- Upper deck of a small quadcopter: it clamps four arms from above and carries the rear electronics. 2,000 a year.
- Datum: craft centre, x left, y aft.
- Arms: 10 mm wide, at 40.3° to the x axis. M3 screws come up through them at (±24.0, ±20.4) and (±15.25, ±15.25), and can't be held from above.
- Each arm is pulled up by 11 N, 110 mm from the centre, and takes crashes.
- M3 standoffs stand on it at (±14.3, 29.5) and (±9.8, 72).
- Video transmitter: M3 on a 20 mm square centred at y 50.5.
- Two battery wires pass over it beside a 10 mm capacitor at y 25 to 38; a 2.5 x 1 mm cable tie must hold them.
- The speed controller above the centre needs air from below.
- Two 5.4 mm standoffs pass at (±14.3, -29.5).
- The router doesn't accept carbon or glass-epoxy laminate.

The arms pry at this plate. With the outer screw as pivot, 11 N at 110 mm puts 11 x 78.5 / 10 = 86 N on the inner screw, and a crash far more. I therefore want metal that holds a thread insert, and route the plate from 1.5 mm 7075-T6.

The eight arm screws get 4.2 mm holes for self-clinching M3 nuts, pressed in from above. 7075-T6 is about as hard as such nuts can be pressed into, so their grip is to be tested. The pull then draws each nut into the plate, and nobody needs a spanner under the boards. Four fingers run 36.4 mm out along the arms to support them past the outer screws.

An eight-sided opening, 24 mm across, feeds air to the speed controller. Standoffs and transmitter have 3.2 mm holes, and two more at (±8.1, 32) pass the cable tie. Windows and slots round the transmitter take out metal that carries little. Corners are rounded to 1.1 mm or more, so a 2 mm cutter reaches them all.

The part in CadQuery (millimetres):

```python
"""Tail plate."""

import math
import cadquery as cq

SIDES = (1, -1)
DECK_T = 1.5
CORNER_R = 1.1  # just over the router cutter's radius
ARM_ANGLE = 40.3
CORNERS = {"front left": (1, -1), "front right": (-1, -1), "rear right": (-1, 1), "rear left": (1, 1)}
REAR_POST = (14.3, 29.5)
TAIL_POST = (9.8, 72)
STACK = 30.5  # standard M3 flight-stack square
BOLT_R = 31.5  # outer arm bolt
M3_HOLE = 3.2
PRESS_NUT_HOLE = 4.2
VTX_Y, VTX_SQUARE = 50.5, 20  # standard 20 x 20 transmitter square
TAIL_FINGER = (36.4, 5.5)
TAIL_FRONT = (13.5, -21.6)
TAIL_WAIST = [(21, 2.7), (22.6, 5.5), (22.6, 8.7)]
TAIL_SIDE = [(19.8, 29.8), (16.5, 34.3), (16.5, 46), (13.3, 49.5), (13.3, 73.5), (10.3, 76.5), (7, 76.5), (4, 73.5)]
TAIL_SLOT = (10, 10.5, 3.6)  # x, length, width
TAIL_WINDOW = [(0, 60), (5, 63), (5, 67)]
WELL, WELL_CORNER = 12, 9  # an eight-sided well through both decks and the arms' roots lets air up to the ESC
VTX_WINDOW = [(5, 40), (5, 56)]
TIE_X = 8.1
TIE_Y = 32
ARM_CORNER_R = 1.6


def pair(*points):
    """Points on the left, and their twins on the right."""
    return [(s * x, y) for x, y in points for s in SIDES]


def square(side, y=0):
    return [(sx * side / 2, y + sy * side / 2) for sx, sy in CORNERS.values()]


def turned(x, y, degrees):
    a = math.radians(degrees)
    return x * math.cos(a) - y * math.sin(a), x * math.sin(a) + y * math.cos(a)


def on_arm(r, across=0, sy=1):
    """A point of a left arm; across counts toward the body's long axis."""
    x, y = turned(r, across, ARM_ANGLE)
    return x, sy * y


def both_halves(half):
    return half + [(-x, y) for x, y in reversed(half) if x]


def outline(points, radius=CORNER_R):
    """A polygon with rounded corners, as thick as the deck."""
    return cq.Workplane("XY").polyline(points).close().extrude(DECK_T).edges("|Z").fillet(radius)


def finger(size, sy):
    reach, half = size
    return [on_arm(reach, -sy * half, sy), on_arm(reach, sy * half, sy)]


def well():
    return outline(both_halves([(WELL_CORNER, -WELL), (WELL, -WELL_CORNER), (WELL, WELL_CORNER), (WELL_CORNER, WELL)]), ARM_CORNER_R)


ARM_BOLTS = [(sx * on_arm(BOLT_R)[0], sy * on_arm(BOLT_R)[1]) for sx, sy in CORNERS.values()]

half = [TAIL_FRONT, *finger(TAIL_FINGER, -1), *((x, -y) for x, y in reversed(TAIL_WAIST)), *TAIL_WAIST, *finger(TAIL_FINGER, 1), *TAIL_SIDE]
slot_x, slot_l, slot_w = TAIL_SLOT

result = (
    outline(both_halves(half))
    .cut(outline(both_halves(TAIL_WINDOW)))
    .cut(well())
    .cut(outline(both_halves(VTX_WINDOW), 3))
    .faces(">Z")
    .workplane(origin=(0, 0, 0))
    .pushPoints(pair((slot_x, VTX_Y)))
    .slot2D(slot_l, slot_w, 90)
    .cutThruAll()
    .pushPoints(pair(REAR_POST, TAIL_POST, (TIE_X, TIE_Y)) + square(VTX_SQUARE, VTX_Y))
    .hole(M3_HOLE)
    .pushPoints(ARM_BOLTS + square(STACK))
    .hole(PRESS_NUT_HOLE)
)
```
